The load on our model mining truck lies on this part: it forms the tipping body's floor, its front wall and the roof that reaches forward over the cab. 200 a year.

Datum: the line where floor and front wall meet, seen from the side. Steel side plates stand 308 mm apart. On them the floor's line runs from the datum to the tail, 360 mm back and 73 up, and the front wall's line to its top, 72 mm forward and 147.5 up. From there the roof runs level to a nose 249 mm ahead of the datum. The nose is 180 mm wide, and its corners slope back to full width at 228 mm.

Steel ribs, 20 mm wide, cross under the floor. The largest clear gap is 66 mm, between the front wall and the first rib.

The body carries 25 kg, which may be one stone, and tips 50° to let sand slide out. Damp sand and scraping are normal.

One sheet makes all three surfaces, with two folds. Three welded sheets would put a seam at the foot of the front wall, where stones land and sand has to slide past.

The stone in the 66 mm gap sets the thickness. I spread its 245 N over 100 mm of width: 245 × 66/4 is 4 N m, which makes 108 MPa in 1.5 mm sheet. One millimetre would see about 240 MPa and could dent. DC01 folds well at this thickness, and welds to the side plates and ribs.

The folds have a 1.5 mm inside radius. The floor's fold leaves an inside angle of 104.5°, open enough for sand to run out.

The blank is laser-cut 308 mm wide, which leaves no play between the side plates, so they are clamped against its edges and welded there. The nose's sloped corners are cut in the same blank, since they lie in the flat roof and need no fold.

The part in build123d (millimetres):

```python
"""Body pan. Floor, front wall and canopy in one sheet.

x runs rearward, z up, and y = 0 is the middle of the width; the brief's datum lies at x = 128, z = 152.
"""

from math import radians, tan
from build123d import *

SHEET, BEND_R = 1.5, 1.5
BODY_Y = 154
FLOOR_X, FLOOR_Z, FLOOR_SLOPE, WALL_LEAN = 128, 152, 11.5, 26
TAIL_X = 488
CANOPY_X = -100
CANOPY_Z = 299.5
NOSE_X, NOSE_Y, LIP_TOP = -121, 90, 310


def floor_z(x):
    return FLOOR_Z + (x - FLOOR_X) * tan(radians(FLOOR_SLOPE))


def wall_x(z):
    return FLOOR_X - (z - FLOOR_Z) * tan(radians(WALL_LEAN))


def outline(points, plane=Plane.XY):
    """A polygon; a third number rounds that corner, or chamfers it if it is negative."""
    turn = sum(a[0] * b[1] - b[0] * a[1] for a, b in zip(points, [*points[1:], points[0]]))
    with BuildSketch(plane) as sketch:
        Polygon(*[p[:2] for p in (points if turn > 0 else points[::-1])], align=None)
        for p in points:
            if len(p) > 2:
                (fillet if p[2] > 0 else chamfer)(sketch.vertices().sort_by_distance((p[0], p[1], 0))[0], abs(p[2]))
    return sketch.sketch


def shifted(points, gap, closed=False):
    """The polyline moved to its left by gap, with mitred corners."""
    ends = [Vector(p[0], p[1]) for p in points]
    ways = [(b - a).normalized() for a, b in zip(ends, ends[1:] + ends[:closed])]
    lefts = [Vector(-w.Y, w.X) for w in ways]
    pairs = zip([lefts[-1 if closed else 0], *lefts], [*lefts, lefts[-1]])
    return [tuple(p + (a + b) * (gap / (1 + a.dot(b))))[:2] for p, (a, b) in zip(ends, pairs)]


def folded(points, plane):
    """The section of a bent sheet that lies to the left of the polyline."""
    turns = [(b[0] - a[0]) * (c[1] - b[1]) > (b[1] - a[1]) * (c[0] - b[0]) for a, b, c in zip(points, points[1:], points[2:])]
    faces = []
    for line, outer in ((points, True), (shifted(points, SHEET), False)):
        faces.append([line[0], *[(*p, BEND_R + SHEET * (left == outer)) for p, left in zip(line[1:], turns)], line[-1]])
    return outline(faces[0] + faces[1][::-1], plane)


with BuildPart() as pan:
    extrude(folded([(NOSE_X - 5, CANOPY_Z), (wall_x(CANOPY_Z), CANOPY_Z), (FLOOR_X, FLOOR_Z), (TAIL_X, floor_z(TAIL_X))], Plane.XZ), BODY_Y, both=True)
    plan = [(CANOPY_X, BODY_Y), (NOSE_X, NOSE_Y, BEND_R), (NOSE_X, -NOSE_Y, BEND_R), (CANOPY_X, -BODY_Y), (TAIL_X, -BODY_Y), (TAIL_X, BODY_Y)]
    extrude(outline(plan), LIP_TOP, mode=Mode.INTERSECT)

result = pan.part
```
